- Connects the steel box of a bus plug switch to the duct's earth bar, before the three phases connect.
- Datum: the outer face of the box's back, in the plane of the duct's earth bar, 83 mm from the middle phase. Depths count toward the duct.
- Contact: a pair of spring clips, 16 mm wide, lies on both sides of this part. Each has two 3 mm rivets 9 mm apart, and its tip reaches 46.5 mm beyond the lower rivet.
- The phase clips reach 65 mm deep; earth must lead them by at least 3 mm.
- Box: steel, powder coated before this part is riveted on, with two 3 mm rivet holes, 10 and 17 mm outward from the datum plane, and flat for 24 mm. Toward the phases, an opening begins after 15.5 mm.
- Carries fault current of a 10 kA supply until a 60 A fuse clears.
- Indoors, dry.
- 1,500 a year.

An angle of 2.5 mm copper does the job: one leg on the box, one between the clips. It is laser cut, bent at 2.5 mm inside radius and silver plated, so both joints stay low in resistance.

- **Depth.** The lower clip rivet lies 22.5 mm deep. With 46.5 mm of clip beyond it, the tips reach 69 mm, 4 mm ahead of the phases against the 3 mm asked.
- **Foot.** It runs 23 mm outward, away from the phases. Inward there are only 15.5 mm before the nearest opening. It lies on the box's outer face, so the leg needs no hole through the back. That face must be masked under the foot, 16 x 23 mm, before the box is coated: paint there would lie in the earth path.
- **Width, 16 mm.** It matches the clips, so they bear over their whole width. Across a rivet hole 12.8 x 2.5 = 32 mm² of copper is left. Heating in a fault is to be tested.
- **Rivet holes, 3.2 mm.** Two in each leg keep clips and bar from turning.

The model, in FreeCAD:

```python
"""Earth bar. The outer face of the box's back is z = 0; depths run to -z, and outward is +y. Its pair of stab clips grips the duct's earth bar before the phases meet theirs"""

import math

import FreeCAD as App
import Part
from FreeCAD import Vector

SHEET = 1.5
COPPER = 2.5
SMALL_RIVET = 3
RIVET_PLAY = 0.2
LENGTH = 430
STAND = 75
FLOOR = STAND + SHEET
BASE_H = 20
DECK = FLOOR + BASE_H
CONTACT_W = 16
STAB_RIVETS, STAB_END = (-31, -40), -45
EARTH_LEAD = 4
EARTH_RIVETS = (10, 17)


def holes(d, places, axis=Vector(0, 0, 1), depth=LENGTH):
    """Round holes that reach both ways from a plane."""
    return [Part.makeCylinder(d / 2, 2 * depth, p - axis * depth, axis) for p in places]


def bent(y_end, z_end, t, width):
    """A strip bent down from y_end to z_end, half of its width to each side of the YZ plane. The inside radius is t."""
    x = -width / 2
    y, z = 1.5 * t, -2 * t  # centre of the bend
    s = math.sqrt(0.5)
    outer = Part.Arc(Vector(x, y, 0), Vector(x, y - 2 * t * s, z + 2 * t * s), Vector(x, -t / 2, z))
    inner = Part.Arc(Vector(x, t / 2, z), Vector(x, y - t * s, z + t * s), Vector(x, y, -t))
    down = Part.makePolygon([Vector(x, -t / 2, z), Vector(x, -t / 2, z_end), Vector(x, t / 2, z_end), Vector(x, t / 2, z)])
    along = Part.makePolygon([Vector(x, y, -t), Vector(x, y_end, -t), Vector(x, y_end, 0), Vector(x, y, 0)])
    profile = Part.Wire([outer.toShape()] + down.Edges + [inner.toShape()] + along.Edges)
    return Part.Face(profile).extrude(Vector(width, 0, 0))


deck = DECK - EARTH_LEAD - STAND
bar = bent(EARTH_RIVETS[1] + 6, deck + STAB_END, COPPER, CONTACT_W)
bar = bar.cut(holes(SMALL_RIVET + RIVET_PLAY, [Vector(0, y, 0) for y in EARTH_RIVETS]))
bar = bar.cut(holes(SMALL_RIVET + RIVET_PLAY, [Vector(0, 0, deck + z) for z in STAB_RIVETS], Vector(0, 1, 0)))

result = bar
Part.show(result)
```
